The copper screen wires of a medium-voltage cable are twisted into a lead and must be earthed outdoors. Design the lug that joins the lead to an M6 stud on a flat earth bar.

- Lead: 16 or 25 mm² of copper; the smaller is about 5 mm across.
- Two M5 × 0.5 screws, 9 mm long under the head, clamp it from above with 2 kN each. They squeeze the smaller lead to 3.3 mm high, and their heads must not touch the lug.
- The stud carries a 14 mm washer.
- Fault current of 3.6 kA for one second; pull of 1.5 kN.
- Rain must not stand between copper and aluminium. The bar's face is upright and the lead comes down into the lug, so the mouth faces the sky; "above" here means away from the bar.
- Yearly need: 30,000.

At this number a forging in aluminium pays, then drilled, tapped and tinned. The underside is flat over the whole 37.5 mm, so the lug seats on any bar.

The bore is 7 mm wide and 18 mm deep. It lies low, with 2 mm of floor, which leaves 4 mm above it for the threads: eight turns. The screws stand at 5 and 14 mm. With the smaller lead their heads stop 3.3 + 9 − 11 = 1.3 mm above the barrel. Ten grooves, 0.3 mm deep, give the wires something to bite. The bore is greased, and a 2 mm hole near its end drains it.

The palm is 13 × 4 mm with a 6.4 mm hole at 31.5 mm, so the washer clears the barrel by 0.5 mm. In a fault it carries 3,600/51 = 70 A/mm², for a rise of about 80 K. Beside the hole the section halves, so the fault is to be tested.

CAD program (FreeCAD, mm):

```python
"""Earth lug. Its grooved bore comes greased, to keep copper and aluminium dry, and drains through the side."""

from math import atan2, cos, pi, radians, sin, tan
import FreeCAD as App
import Part
from FreeCAD import Vector

CHAMFER = 0.5
DRILL_POINT = 140
DRAFT = 3
STOCK = 1
EARTH_W, EARTH_H, EARTH_CROWN_R, EARTH_BARREL_L, EARTH_SLOPE_L, EARTH_L = 12, 11, 5.5, 24, 6, 37.5
EARTH_PALM_W, EARTH_PALM_T, EARTH_CORNER, EARTH_EDGE = 13, 4, 1.5, 0.5
EARTH_NECK_R = 0.5  # eases the slight bend where the sides flare, less than a micron deep
EARTH_HOLE, EARTH_HOLE_Y = 6.4, 31.5  # lug for an M6 stud, with room for a 14 mm conical washer
EARTH_BORE, EARTH_BORE_L, EARTH_BORE_Z = 7, 18, 3.5  # the bore lies low, to leave wall for the threads
GROOVE_W, GROOVE_DEPTH, GROOVE_FIRST, GROOVE_PITCH, GROOVES = 1, 0.3, 1.2, 1.5, 10
DRAIN_D, DRAIN_Y = 2, 17
SCREWS = (5, 14)
SCREW_D = 5
X, Y, Z = Vector(1, 0, 0), Vector(0, 1, 0), Vector(0, 0, 1)


def prism(points, along):
    return Part.Face(Part.makePolygon(points + points[:1])).extrude(along)


def palm_outline(inset, z):
    """The palm seen from above, with all its sides moved in by inset."""
    crest = EARTH_BARREL_L - EARTH_SLOPE_L
    flare = atan2((EARTH_PALM_W - EARTH_W) / 2, EARTH_SLOPE_L)

    neck = Vector(EARTH_W / 2 + EARTH_NECK_R, crest - EARTH_NECK_R * tan(flare / 2), z)
    neck_r = EARTH_NECK_R + inset
    n1, n2, n3 = [neck + Vector(-cos(a), sin(a), 0) * neck_r for a in (0, flare / 2, flare)]

    corner = Vector(EARTH_PALM_W / 2 - EARTH_CORNER, EARTH_L - EARTH_CORNER, z)
    corner_r = EARTH_CORNER - inset
    c1, c2, c3 = [corner + Vector(cos(a), sin(a), 0) * corner_r for a in (0, pi / 4, pi / 2)]

    start = Vector(EARTH_W / 2 - inset, inset - STOCK, z)
    bend = Vector(EARTH_PALM_W / 2 - inset, EARTH_BARREL_L + inset * tan(flare / 2), z)
    right = [(start, n1), (n1, n2, n3), (n3, bend), (bend, c1), (c1, c2, c3)]
    left = [tuple(Vector(-p.x, p.y, p.z) for p in reversed(run)) for run in reversed(right)]
    runs = right + [(c3, left[0][0])] + left + [(left[-1][-1], start)]
    return Part.Wire([(Part.Arc(*run) if len(run) == 3 else Part.LineSegment(*run)).toShape() for run in runs])


def forged_palm(thick, edge):
    """Draft from the middle plane, and round edges."""
    top = thick / 2
    half = Part.makeLoft([palm_outline(0, 0), palm_outline(top * tan(radians(DRAFT)), top)], True, True)
    half = half.makeFillet(edge, [e for e in half.Edges if e.BoundBox.ZMin > top - 0.01])
    return [half, half.mirror(Vector(0, 0, 0), Z)]


def point_l(d):
    return d / 2 / tan(radians(DRILL_POINT / 2))


def blind_bore(d, depth):
    section = [(0, 0), (d / 2 + CHAMFER, 0), (d / 2, CHAMFER), (d / 2, depth), (0, depth + point_l(d)), (0, 0)]
    face = Part.Face(Part.makePolygon([Vector(x, y, 0) for x, y in section]))
    return face.revolve(Vector(0, 0, 0), Y, 360)


def earth_lug_forging():
    """Flat all along its underside, so that the palm seats on any bar."""
    lean, crest = EARTH_H * tan(radians(DRAFT)), EARTH_BARREL_L - EARTH_SLOPE_L
    section = [(-EARTH_W / 2, 0), (EARTH_W / 2, 0), (EARTH_W / 2 - lean, EARTH_H), (lean - EARTH_W / 2, EARTH_H)]
    barrel = prism([Vector(x, -STOCK, z) for x, z in section], Y * EARTH_L)
    crown = [e for e in barrel.Edges if e.BoundBox.ZMin > EARTH_H - 0.01 and e.BoundBox.YLength > EARTH_L / 2]
    barrel = barrel.makeFillet(EARTH_CROWN_R, crown)

    side = [(-STOCK, 0), (EARTH_BARREL_L, 0), (EARTH_BARREL_L, EARTH_PALM_T / 2), (crest, EARTH_H), (lean - STOCK, EARTH_H)]
    barrel = barrel.common(prism([Vector(-EARTH_W, y, z) for y, z in side], X * (2 * EARTH_W)))
    return barrel.multiFuse(forged_palm(EARTH_PALM_T, EARTH_EDGE)).removeSplitter()


lug = earth_lug_forging()
lug = lug.cut(Part.makeBox(2 * EARTH_W, 2 * STOCK, 2 * EARTH_H, Vector(-EARTH_W, -2 * STOCK, -EARTH_H)))
lug = lug.cut(blind_bore(EARTH_BORE, EARTH_BORE_L).translated(Vector(0, 0, EARTH_BORE_Z)))
for i in range(GROOVES):
    groove = Vector(0, GROOVE_FIRST + i * GROOVE_PITCH, EARTH_BORE_Z)
    lug = lug.cut(Part.makeCylinder(EARTH_BORE / 2 + GROOVE_DEPTH, GROOVE_W, groove, Y))
lug = lug.cut(Part.makeCylinder(EARTH_HOLE / 2, 2 * EARTH_PALM_T, Vector(0, EARTH_HOLE_Y, -EARTH_PALM_T)))
for y in SCREWS:
    lug = lug.cut(Part.makeCylinder(SCREW_D / 2, EARTH_H, Vector(0, y, EARTH_BORE_Z)))
lug = lug.cut(Part.makeCylinder(DRAIN_D / 2, EARTH_W, Vector(0, DRAIN_Y, EARTH_BORE_Z), X))

result = lug
Part.show(result)
```
